An airspeed probe needs a mount on the left of a drone's nose. The probe is 4 mm thick and 96 mm long, with a hub behind it, 7 mm across and 10 mm long, and two 3 mm hoses.

Measured from the seam at the rear of the nose, the side of the nose lies 58 mm from the centreline at 694 mm ahead, 64 mm at 664 mm and 37 mm at 790 mm. The hoses go in through a 10 mm hole in the skin, 664 mm ahead and 11 mm above the nose's axis. The probe must point forward along that axis, with its tip at least 25 mm clear of the skin. The aircraft cruises at 20 m/s, outdoors in all seasons; 30 are built a year.

I let the nose's own taper move the tip into clean air. The probe lies 67 mm from the centreline, level with the hose hole, and its hub's shoulder is 694 mm ahead. There its axis is only 9 mm off the skin, but the tip is about 27 mm clear.

That allows a low blister, 99 mm long and at most 15 mm high, which swells from a blunt front and fades into the widening nose. Its back is cut to the nose's surface with a 0.15 mm glue gap. Such a shape suits sintered PA12, painted with the rest.

A 4.3 mm hole at the front guides the probe, and a 7.3 mm bore behind takes the hub up to a shoulder, so depth and direction are set before the glue cures. At least 1.5 mm of wall stays round the hub. Behind it the bore opens toward the nose over 30 mm, so that the hoses can turn gently into their hole without being pinched.

The part in build123d (millimetres):

```python
"""Pitot fairing. The blister on the nose that holds the probe and covers its hoses."""

import math
from bisect import bisect
from itertools import accumulate
from build123d import *

BOND = 0.15  # glue line between bonded pieces
DRAFT = 1.2  # of the hull's sides, from their widest line
HULL_ROWS = [
    (-887, 3, -5, 5, 0, 2.2, 2.6), (-873, 10, -9, 26, 0, 2.2, 3.2), (-850, 19, -13, 49, 0, 2.3, 4), (-820, 29, -17, 62, 0, 2.5, 4.6),
    (-720, 53, -32, 77, 0, 2.8, 5.4), (-600, 74, -49, 88, 0, 3, 6), (-470, 89, -66, 95, 0, 3.3, 6), (-270, 100, -85, 100, 0, 3.8, 6),
    (0, 104, -98, 104, 0, 4.5, 6), (200, 103, -102, 104, 0, 4.5, 6), (440, 98, -99, 88, 0, 4, 6), (580, 91, -95, 74, 0, 3.5, 5.4),
    (710, 77, -82, 56, -5, 3, 3.6), (810, 55, -67, 36, -13, 2.6, 3), (865, 39, -58, 22, -18, 2.3, 2.4), (895, 29, -53, 9, -22, 2.1, 2.1)]
FORWARD = Rot(90, 0, 0)
AFT = Rot(-90, 0, 0)
GLUED = 2 * BOND  # on the diameter of a printed hole that something is bonded into
PITOT_Y = -694
PITOT_Z = 11
PITOT_X = 67
PITOT_D = 4
PITOT_HUB = (7, 10)
BLISTER_X = 50  # the probe's fairing, about this line. Rows: y, half width, half height
BLISTER_ROWS = [(-714, 8, 2), (-711, 17, 3.2), (-705, 20.8, 4.5), (-692, 22.5, 6.2), (-665, 23, 7.5), (-640, 22.8, 6), (-615, 22.4, 1.5)]


def spot(place, x=0.0, y=0.0, z=0.0):
    return (place * Pos(x, y, z)).position


def block(x0, x1, y0, y1, z0, z1):
    return Solid.make_box(x1 - x0, y1 - y0, z1 - z0, Plane((x0, y0, z0)))


def rod(place, d, z0, z1):
    """A cylinder along the z of a place."""
    return Solid.make_cylinder(d / 2, z1 - z0, Plane(place * Pos(0, 0, z0)))


def row_at(rows, at):
    """The row at any place, on curves that pass through the given rows and never overshoot them."""
    rates = [[(v - u) / (b[0] - a[0]) for u, v in zip(a, b)] for a, b in zip(rows, rows[1:])]
    slopes = [rates[0], *([2 * p * q / (p + q) if p * q > 0 else 0 for p, q in zip(a, b)] for a, b in zip(rates, rates[1:])), rates[-1]]
    k = min(max(bisect([r[0] for r in rows], at) - 1, 0), len(rows) - 2)
    h = rows[k + 1][0] - rows[k][0]
    t = (at - rows[k][0]) / h
    return [(1 + 2 * t) * (1 - t) ** 2 * a + t * (1 - t) ** 2 * h * p + t * t * (3 - 2 * t) * b + t * t * (t - 1) * h * q
            for a, b, p, q in zip(rows[k], rows[k + 1], slopes[k], slopes[k + 1])]


def stations(rows, start, end, step):
    """Places for a loft's sections, closer together where the sizes change quickly."""
    fine = [row_at(rows, start + (end - start) * k / 200) for k in range(201)]
    run = [0, *accumulate(math.hypot((b[0] - a[0]) / 4, max(abs(v - u) for u, v in zip(a[1:4], b[1:4]))) for a, b in zip(fine, fine[1:]))]
    count = max(round(run[-1] / step), 1)
    ends = (0.2, 0.55, 1.5) if count > 3 else ()  # more of them at each end keep the loft from waving there
    marks = [(bisect(run, s := run[-1] * k / count) - 1, s) for k in sorted([*range(1, count), *ends, *(count - k for k in ends)])]
    return [start, *(fine[i][0] + (end - start) / 200 * (s - run[i]) / (run[i + 1] - run[i]) for i, s in marks), end]


def curve(points):
    return Edge.make_spline([Vector(p) for p in points], parameters=list(range(len(points))))


def outline(*runs):
    """A closed wire: a spline through each run of points, and a line across each gap between two runs."""
    edges = []
    for run, following in zip(runs, (*runs[1:], runs[0])):
        edges += [curve(run)] if len(run) > 1 else []
        if (Vector(run[-1]) - Vector(following[0])).length > 1e-6:
            edges.append(Edge.make_line(run[-1], following[0]))
    return Wire(edges)


def arch(half, high, n, count, lean=0.0):
    """Points of half a superellipse, from +half over high to -half. n: 2 an ellipse, 6 nearly square."""
    points = []
    for k in range(count + 1):
        c, s = math.cos(math.pi * k / count), math.sin(math.pi * k / count) * (0 < k < count)
        r = (abs(c) ** n + s ** n) ** (-1 / n)
        points.append(((half - lean * abs(high) * r * s) * r * c, high * r * s))
    return points


def inset_row(rows, y, inset):
    """A hull row, drawn in by a wall."""
    row, a, b = row_at(rows, y), row_at(rows, y - 0.5), row_at(rows, y + 0.5)
    return [y, *(row[i] - sign * inset * math.hypot(1, b[i] - a[i]) for i, sign in ((1, 1), (2, -1), (3, 1))), *row[4:]]


def shell_arch(rows, y, inset, side, count):
    _, half, bottom, top, mid, above, below = inset_row(rows, y, inset)
    high, n = (top - mid, above) if side > 0 else (bottom - mid, below)
    return [(x, y, mid + z) for x, z in arch(half, high, n, count, math.tan(math.radians(DRAFT)))]


def hull(y0, y1, inset=0.0):
    """The whole hull between two stations, or the room that a wall leaves in it."""
    return Solid.make_loft([outline(shell_arch(HULL_ROWS, y, inset, 1, 20), shell_arch(HULL_ROWS, y, inset, -1, 20)[::-1]) for y in stations(HULL_ROWS, y0, y1, 8)])


def lens(place, half, thick, n):
    """A section of the blister in the XY plane of a place."""
    return outline(*([spot(place, x, y) for x, y in arch(half, side * thick / 2, n, 10)[::side]] for side in (1, -1)))


def between(rows):
    """The rows with one more between each two, which keeps a loft through uneven sections from bulging."""
    counted = [(k, *row) for k, row in enumerate(rows)]
    return [row_at(counted, k / 2)[1:] for k in range(2 * len(rows) - 1)]


PITOT = Pos(PITOT_X, PITOT_Y, PITOT_Z + BOND / 2)  # the hub's shoulder, from the nose's axis at its rear seam: x to the left, y aft, z up

sections = [lens(Pos(BLISTER_X, y, PITOT.position.Z) * FORWARD, half, 2 * high, 4) for y, half, high in between(BLISTER_ROWS)]
hub = PITOT_HUB[0] / 2 + BOND
with BuildPart() as blister:
    add(Solid.make_loft(sections))
    add(hull(BLISTER_ROWS[0][0] - 10, BLISTER_ROWS[-1][0] + 10, -BOND), mode=Mode.SUBTRACT)
    add([rod(PITOT * AFT, PITOT_D + GLUED, -40, 1), rod(PITOT * AFT, 2 * hub, 0, 100), PITOT * block(-20, 0, PITOT_HUB[1], 40, 0.3 - hub, hub - 0.3)], mode=Mode.SUBTRACT)

result = blister.part
```
